A half-width pressure controller has to go into a 19-inch rack, next to a test socket. Design the panel that carries both. Datum is the panel's centre, seen from the front.

- Panel to EIA-310, 2 units (88.9 mm): 482.6 mm wide, M6 fixings at (±232.55, ±38.1).
- Controller: centred at (112, 0), put in from the front. Its body is 195 x 71 mm, with 2 mm corners, and 230 mm deep; its flange, 224 x 84 x 2 mm, has M4 holes at ±105 and ±34 from its own centre.
- It weighs 2.4 kg, and there is no support behind.
- Test socket with M16 thread and a ring nut, at (−150, 22).
- A small screwdriver, under 3 mm, must reach trimmers at (−150, 38) and (−95, 14).
- Nuts behind the controller's flange can't be reached once it is in.

Yearly need: 40.

The controller hangs by its flange, and no nut can be held behind it, so the panel itself is tapped. That decides the thickness: 3 mm of 5052 aluminium gives four turns of M4 thread. The weight tips with 24 N x 115 mm, which over 68 mm between the screws is about 40 N for the pair. Thinner sheet would lose turns for no gain.

The cut-out is 196 x 72 mm with 2 mm corners, 0.5 mm larger than the body on each side. Above and below it 8 mm of panel remain, and the controller's flange backs these narrow strips.

A 16.2 mm hole takes the socket, and two of 3 mm let the screwdriver through. The panel is 88.1 mm high, a little under two units, with 7 mm fixing holes.

Everything is laser cut from flat sheet. The four threads are tapped in a jig, the edges broken, and the panel is powder coated with the threads plugged.

The part in build123d (millimetres):

```python
"""Pressure front."""

from typing import NamedTuple
from build123d import *

CUT = Mode.SUBTRACT
HERE = (Location(),)
WAY = {"+x": (1, 0, 0), "-x": (-1, 0, 0), "+y": (0, 1, 0), "-y": (0, -1, 0), "+z": (0, 0, 1), "-z": (0, 0, -1)}
ACROSS = {"+x": "+y", "-x": "-y", "+y": "-x", "-y": "+x", "+z": "+x", "-z": "+x"}


def point(along, spot, level):
    u, v = spot
    return {"x": (level, u, v), "y": (u, level, v), "z": (u, v, level)}[along[-1]]


def facing(at, way, turn=0):
    """A frame whose z looks along way; its y is up where way is level."""
    return Location(Plane(at, WAY[ACROSS[way]], WAY[way])) * Rot(0, 0, turn)


def grid(us, vs):
    return [(u, v) for u in us for v in vs]


def corners(u, v, about=(0, 0)):
    return grid((about[0] - u, about[0] + u), (about[1] - v, about[1] + v))


def middle(pair):
    return (pair[0] + pair[1]) / 2


def extent(pair):
    return pair[1] - pair[0]


class Screws(NamedTuple):
    """Like screws that go in along way; their heads bear at level, and they pass grip before the thread takes them."""

    kind: str
    d: float
    length: float
    grip: float
    way: str
    level: float
    spots: list
    sink: float = 0
    frames: tuple = HERE
    stuff: str = "Stainless"

    @property
    def name(self):
        return f"{self.stuff} {HEADS[self.kind]} screw M{self.d}x{self.length}"

    def seats(self, frames=None):
        back = {"+": "-", "-": "+"}[self.way[0]] + self.way[1]
        return [frame * facing(point(self.way, spot, self.level), back) for frame in frames or self.frames for spot in self.spots]


CAP, BUTTON, HEX = "ISO4762", "ISO7380", "ISO4017"
HEADS = {CAP: "cap", BUTTON: "button", HEX: "hexagon"}
PITCH = {3: 0.5, 4: 0.7, 5: 0.8, 6: 1, 8: 1.25, 10: 1.5, 12: 1.75, 16: 2, 20: 2.5}
CLEARANCE = {3: 3.4, 4: 4.5, 5: 5.5, 6: 6.6, 8: 9, 10: 11, 12: 13.5}
CAP_HEAD = {3: (5.5, 2.5), 4: (7, 3), 5: (8.5, 4), 6: (10, 5), 8: (13, 6), 10: (16, 8), 12: (18, 10)}  # across, key
UNIT, FRONT_W, FRONT_HOLES, FRONT_T = 44.45, 482.6, 465.1, 3  # EIA-310
ROW_UNITS = {"generators": 4, "control": 6.5, "pressure": 2, "spare": 1, "turbo": 3, "heaters": 6, "computer": 4, "branch": 4, "mains": 4}
ROW_HOLE = {row: units * UNIT / 2 - (6.35 if units < 3 else 38.1) for row, units in ROW_UNITS.items()}
PULL_X = 215
PULL_PITCH = 88
PULL_Y = {"mains": -22, "branch": -6, "heaters": -78, "control": -82}
KEY_HOLE = 16
TEST_SOCKET_AT = (-150, 22)
CARD_HOLE = 3
TRIMMER_HOLES = [(-150, 38), (-95, 14)]
PRESSURE_CUT = (98, 36)
PRESSURE_FACE_AT = (112, 0)
PULL_SCREW = Screws(BUTTON, 5, 10, FRONT_T, "+z", -FRONT_T, corners(PULL_X, PULL_PITCH / 2))
PRESSURE_CONTROLLER_SCREW = Screws(CAP, 4, 12, 2, "-z", 2, corners(105, 34, PRESSURE_FACE_AT))


def span(size):
    return sorted(size) if isinstance(size, (tuple, list)) else (-size, size)


def across(along, reach):
    return Plane(point(along, (0, 0), span(reach)[0]), WAY["+y" if along == "x" else "+x"], WAY["-y" if along == "y" else "+" + along])


def pull(sketch, along, reach, mode):
    extrude(sketch, extent(span(reach)), dir=WAY["+" + along], mode=mode)


def block(x, y, z, r=0, along="z", mode=Mode.ADD):
    """An extruded rectangle, with corners of r."""
    u, v, reach = {"x": (y, z, x), "y": (x, z, y), "z": (x, y, z)}[along]
    pads(along, [(middle(span(u)), middle(span(v)))], (extent(span(u)) / 2, extent(span(v)) / 2), reach, r, mode)


def pads(along, spots, half, reach, r=0, mode=Mode.ADD):
    with BuildSketch(across(along, reach)) as outline:
        with Locations(*spots):
            RectangleRounded(2 * half[0], 2 * half[1], r) if r else Rectangle(2 * half[0], 2 * half[1])
    pull(outline.sketch, along, reach, mode)


def rods(along, spots, d, reach, mode=Mode.ADD):
    with BuildSketch(across(along, reach)) as outline:
        with Locations(*spots):
            Circle(d / 2)
    pull(outline.sketch, along, reach, mode)


def holes(along, spots, d, reach):
    rods(along, spots, d, reach, CUT)


def drilled(frames, d, z):
    with Locations(*[frame * Pos(0, 0, middle(z)) for frame in frames]):
        Cylinder(d / 2, extent(z), mode=CUT)


def clear(screws, frames=None):
    """Clearance holes, and counterbores where the heads are sunk."""
    drilled(screws.seats(frames), CLEARANCE[screws.d], (-screws.grip - 0.1, 0.1))
    if screws.sink:
        drilled(screws.seats(frames), CAP_HEAD[screws.d][0] + 1, (0, screws.sink))


def tap(screws, frames=None, further=0):
    drilled(screws.seats(frames), screws.d, (-screws.length - 2 * PITCH[screws.d] - further, 0.1 - screws.grip))


def front(row):
    """An EIA-310 panel with its four fixing holes."""
    block(FRONT_W / 2, ROW_UNITS[row] * UNIT / 2 - 0.4, (-FRONT_T, 0), 1.5)
    holes("z", corners(FRONT_HOLES / 2, ROW_HOLE[row]), 7, FRONT_T)
    if row in PULL_Y:
        clear(PULL_SCREW, [Pos(0, PULL_Y[row])])


with BuildPart() as pressure_front:
    front("pressure")
    pads("z", [PRESSURE_FACE_AT], PRESSURE_CUT, FRONT_T, 2, CUT)
    holes("z", [TEST_SOCKET_AT], KEY_HOLE + 0.2, FRONT_T)
    holes("z", TRIMMER_HOLES, CARD_HOLE, FRONT_T)
    tap(PRESSURE_CONTROLLER_SCREW)

result = pressure_front.part
```
